The front bumper of a work truck is a 3 mm steel shell with two raised ends. Each end is open on top and needs a cover.

- The opening is 420 mm wide and 210 mm deep from the bumper's face. The cover is welded to the shell's top edge, which runs along the front and the outer side only, with a corner of 43 mm outside radius between them. Toward the truck's middle it must come down to the same height; behind, it stays open.
- A crane column swings over the bumper 125 mm above that edge. The cover itself must stay below.
- Concrete rubble and water fall on it and should slide off forward and sideways.
- One cover of each pair carries a grab handle of 8 mm rod, 92 mm between its legs, 170 mm behind the bumper's face. It needs level metal under both feet.
- Ten a year, right and left alike.

Rubble would lie on a flat cover, so this one is a hipped roof: a level top with three flanges that fall at 55 degrees to the front and the sides. It is 115 mm high, 10 mm under the swinging column.

The crane also shifts 750 mm to each side. Its hoses rise above the shell's edge 125 to 210 mm behind the face, and in about the last 200 mm of the shift they run into the cover's inner flange. The hoses' designer is asked to lead them back first, so that they rise above that edge only 230 mm or more behind the face.

The level part is 256 mm wide and runs from 82 to 210 mm behind the face, so both feet of the handle stand on it. Rubble that lands there doesn't slide off as it should: it stays, and must be swept off before the truck drives on the road. A roof without a level part wouldn't cure that: it would fall only 115 mm in 210, or 29 degrees, too little for concrete to slide on steel. Being symmetrical, one shape serves both ends.

The handle stands 60 mm above the cover. In the middle of the cover's width, the column's lug would touch it at the end of the side shift. So it is welded on 60 mm further toward the bumper's outer end, still 170 mm behind the face. The lug's corner swings 312 mm from the column's axis, and the handle is then 341 mm from it, which leaves 29 mm. The level part ends 18 mm beyond the outer foot.

It is folded from one laser-cut blank of 3 mm S235, the thickness of the shell it is welded to. The flanges widen toward their lower edge, and are seam-welded at the hips. Each starts 3 mm past the level part's corner, which leaves a gap of 0.4 mm from top to foot. If it started 3 mm short of that corner, the gap would be 9 mm at the top, too wide for a seam in this sheet. The bends stop 1 mm short of the corner, and the weld fills the notch of about 4 mm between them.

The cover's foot has a square corner, which stands 16 mm outside the shell's rounded one. Alone, it would have nothing to be welded to there, and would leave a hole. A triangle of 3 mm plate with two legs of 45 mm closes it. It is welded into the foot before the cover goes on, lies on the shell's rounded edge, and is welded to that from below. The corner toward the truck's middle doesn't need such a plate, but has one too, so that one shape still serves both ends. Nothing is closed behind, which leaves the inside open for painting.

The part in build123d (millimetres):

```python
"""Bumper cap. The hipped top of each raised end; its rim stands on z = 0."""

import math
from build123d import *

BEND_RADIUS = {1.5: 2, 2: 3, 3: 4, 4: 12, 5: 10, 6: 15, 8: 20}  # inside, by thickness
BUMPER_DEPTH = 210
BUMPER_T = 3
CAP_W = 420
CAP_H = 115
CAP_SLOPE = 55
CAP_CORNER = 45  # legs of the plate in each front corner of the foot; the outer one lies on the shell's rounded edge
HIP_NOTCH, HIP_REACH = 1, 3  # at the level part's corners a bend stops short, and its flange reaches past; this leaves 0.4 between two flanges
CUT = Mode.SUBTRACT


def outline(*corners):
    """A face through corners (x, y) or (x, y, radius)."""
    points, stops = [Vector(*c[:2]) for c in corners], []
    for k, p in enumerate(points):
        r = corners[k][2] if len(corners[k]) > 2 else 0
        back, on = (points[k - 1] - p).normalized(), (points[(k + 1) % len(points)] - p).normalized()
        half = math.radians(back.get_angle(on)) / 2
        reach = r / math.tan(half)
        stops.append((p + back * reach, p + (back + on).normalized() * (r / math.sin(half) - r) if r else None, p + on * reach))
    edges = []
    for k, (first, middle, last) in enumerate(stops):
        if (first - stops[k - 1][2]).length > 1e-6:
            edges.append(Edge.make_line(stops[k - 1][2], first))
        if middle is not None:
            edges.append(Edge.make_three_point_arc(first, middle, last))
    face = Face(Wire(edges))
    return face if face.normal_at().Z > 0 else outline(*corners[::-1])


def oblong(x0, x1, y0, y1, r=0):
    return outline((x0, y0, r), (x1, y0, r), (x1, y1, r), (x0, y1, r))


def block(x0, x1, y0, y1, z0, z1, r=0):
    solid = Solid.make_box(abs(x1 - x0), abs(y1 - y0), abs(z1 - z0), Plane((min(x0, x1), min(y0, y1), min(z0, z1))))
    return solid.fillet(r, solid.edges()) if r else solid


def polar(r, degrees):
    return r * math.cos(math.radians(degrees)), r * math.sin(math.radians(degrees))


HANDS = (1, -1)


def flap(width, angle, length, flare, t, reach):
    """A bend and the flange beyond it, hanging from the edge y = 0 of a sheet whose underside is z = 0; at each end the flange starts reach past the bend, and widens by flare."""
    r = BEND_RADIUS[t]
    bend = Solid.revolve(oblong(-width / 2, width / 2, 0, t).rotate(Axis.X, 90), angle, Axis((0, 0, -r), (-1, 0, 0)))
    end = width / 2 + reach
    flange = Solid.extrude(outline((-end, 0), (end, 0), (end + flare, length), (-end - flare, length)), (0, 0, t))
    return [bend, flange.rotate(Axis((0, 0, -r), (-1, 0, 0)), angle)]


r, (c, s) = BEND_RADIUS[BUMPER_T], polar(1, CAP_SLOPE)
length = (CAP_H - BUMPER_T - r * (1 - c)) / s
run = r * s + length * c + BUMPER_T / 2
half, top, edge = CAP_W / 2 - run, CAP_H - BUMPER_T, CAP_W / 2 - BUMPER_T
with BuildPart() as cap:
    add(block(-half, half, run, BUMPER_DEPTH, top, CAP_H))  # the grab handle is welded on 170 behind the face, 60 outward of the middle
    add([Pos(0, run, top) * Rot(0, 0, 180) * part for part in flap(2 * (half - HIP_NOTCH), CAP_SLOPE, length, length * c, BUMPER_T, HIP_NOTCH + HIP_REACH)])
    for hand in HANDS:
        add([Pos(hand * half, BUMPER_DEPTH, top) * Rot(0, 0, -90 * hand) * part for part in flap(2 * (BUMPER_DEPTH - run - HIP_NOTCH), CAP_SLOPE, length, length * c, BUMPER_T, HIP_NOTCH + HIP_REACH)])
        add(Solid.extrude(outline((hand * edge, BUMPER_T), (hand * edge, BUMPER_T + CAP_CORNER), (hand * (edge - CAP_CORNER), BUMPER_T)), (0, 0, BUMPER_T)))  # corner plate
    add(block(-CAP_W, CAP_W, BUMPER_DEPTH, 3 * BUMPER_DEPTH, -10, 2 * CAP_H), mode=CUT)

result = cap.part
```
